A two-stage spur gearbox drives one side of a skid-steered vehicle. Design its middle shaft, which takes torque from the first stage's wheel and drives the second stage's. Positions run along the shaft from the outer face of the first bearing.

- Bearings 10 x 26 x 8 mm at 0 to 8 and at 32 to 40.
- First-stage wheel: 8 mm wide, bore 12 with a 4 mm keyway, at 9.5 to 17.5. It is pressed on from the first bearing's end.
- Second-stage wheel: module 1, 85 teeth, 20 degree pressure angle, 12 mm wide, at 19 to 31. Its axis is 51 mm away.
- Torque 2.5 Nm rated and 3.7 Nm peak, in both directions, at 750 rpm.
- Greased and enclosed.
- Two per vehicle, 24 a year.

A 51 mm centre distance with an 85-tooth wheel leaves 17 teeth for this shaft. Their root circle is 14.5 mm. A separate pinion on the 12 mm seat would have only 1.25 mm of metal under its teeth, less than the depth of its keyway, so the teeth are cut on the shaft itself.

At peak the tooth force is 3.7 / 0.0085 = 435 N. Over the wheel's 12 mm that bends a tooth with about 120 MPa. I use 42CrMo4 with hardened teeth, because the small pinion wears fastest. The teeth are 13 mm long and overlap the wheel by 1 mm at one end.

The shaft is turned, keyseated and hobbed, and its seats are ground after hardening. Diameters step from 10 to 12 to 14 mm, so each step is a stop: for the first bearing, for the pressed-on wheel, and on the far side for the second bearing. The wheel seat is 0.04 mm oversize for the press fit, and the key carries the torque.

The part in CadQuery (millimetres):

```python
"""Layshaft."""

from math import acos, cos, degrees, pi, radians, sin, tan
import cadquery as cq

KEY_DEPTH = {2: 1.2, 3: 1.8, 4: 2.5, 5: 3, 6: 3.5}  # DIN 6885, in the shaft
LEAD_IN = 0.5
PRESS = 0.04
TUB_Y = 148
SIDE_T = 5
INNER_Y = TUB_Y - SIDE_T
FIRST_WHEEL_WIDTH = 8
LAY_PINION = (1, 17, 13)  # module, teeth, width
BACKLASH = 0.1
GEAR_LID_Z = INNER_Y - 12
GEAR_FLOOR_Z = 107
FIRST_Z = 108.5
SECOND_Z = 118


def polar(r, angle):
    return r * cos(radians(angle)), r * sin(radians(angle))


def flank(module, teeth, backlash):
    """Radius and half angle of a 20 degree involute tooth, at the root and at three places up its flank."""
    r = module * teeth / 2
    base, root, tip = r * cos(radians(20)), r - 1.25 * module, r + module
    involute = lambda rho: tan(acos(base / rho)) - acos(base / rho)
    half = lambda rho: degrees((pi * module / 2 - backlash) / (2 * r) + involute(r) - involute(rho))
    low = max(base + 0.02, root + 0.25 * module)
    return [(root, half(low) + degrees(0.1 * module / root)), *((rho, half(rho)) for rho in (low, (low + tip) / 2, tip))]


def toothed(gear, z):
    """A spur gear standing on z, with a tooth on +x."""
    module, teeth, width = gear
    root, low, mid, tip = flank(module, teeth, BACKLASH)
    outline = cq.Workplane("XY", origin=(0, 0, z))
    for k in range(teeth):
        a = 360 * k / teeth
        start = polar(root[0], a - root[1])
        outline = outline.lineTo(*start) if k else outline.moveTo(*start)
        outline = (
            outline.lineTo(*polar(low[0], a - low[1]))
            .threePointArc(polar(mid[0], a - mid[1]), polar(tip[0], a - tip[1]))
            .lineTo(*polar(tip[0], a + tip[1]))
            .threePointArc(polar(mid[0], a + mid[1]), polar(low[0], a + low[1]))
            .lineTo(*polar(root[0], a + root[1]))
        )
    return outline.close().extrude(width)


def keyseat(d, width, z0, z1):
    """The cutter for a round-ended keyseat on the shaft's +x side."""
    floor = d / 2 - KEY_DEPTH[width]
    return (
        cq.Workplane("YZ", origin=(floor, 0, (z0 + z1) / 2))
        .slot2D(z1 - z0, width, 90)
        .extrude(d / 2 + 1 - floor)
    )


LAY_TEETH_Z = SECOND_Z - 1
LAY_SEATS = [(10, GEAR_FLOOR_Z - 8, GEAR_FLOOR_Z), (12 + PRESS, GEAR_FLOOR_Z, FIRST_Z + FIRST_WHEEL_WIDTH), (10, GEAR_LID_Z, GEAR_LID_Z + 8)]  # diameter, from, to


def make_layshaft():
    """The second stage's pinion, cut on its shaft.
    z runs outward from the vehicle's middle: the outer face of the first bearing, where the brief's positions start, lies at z = 99."""
    (journal, start, _), (wheel_seat, _, collar), (_, _, end) = LAY_SEATS
    shaft = (
        cq.Workplane("XZ")
        .polyline([
            (0, start),
            (journal / 2 - LEAD_IN, start),
            (journal / 2, start + LEAD_IN),
            (journal / 2, GEAR_FLOOR_Z),
            (wheel_seat / 2 - 0.3, GEAR_FLOOR_Z),
            (wheel_seat / 2, GEAR_FLOOR_Z + 0.3),
            (wheel_seat / 2, collar),
            (14 / 2, collar),
            (14 / 2, GEAR_LID_Z),
            (journal / 2, GEAR_LID_Z),
            (journal / 2, end - LEAD_IN),
            (journal / 2 - LEAD_IN, end),
            (0, end),
        ])
        .close()
        .revolve(360, (0, 0), (0, 1))
    )
    return (
        shaft.union(toothed(LAY_PINION, LAY_TEETH_Z))
        .cut(keyseat(12, 4, FIRST_Z - 0.5, FIRST_Z + 7.5))
    )


result = make_layshaft()
```
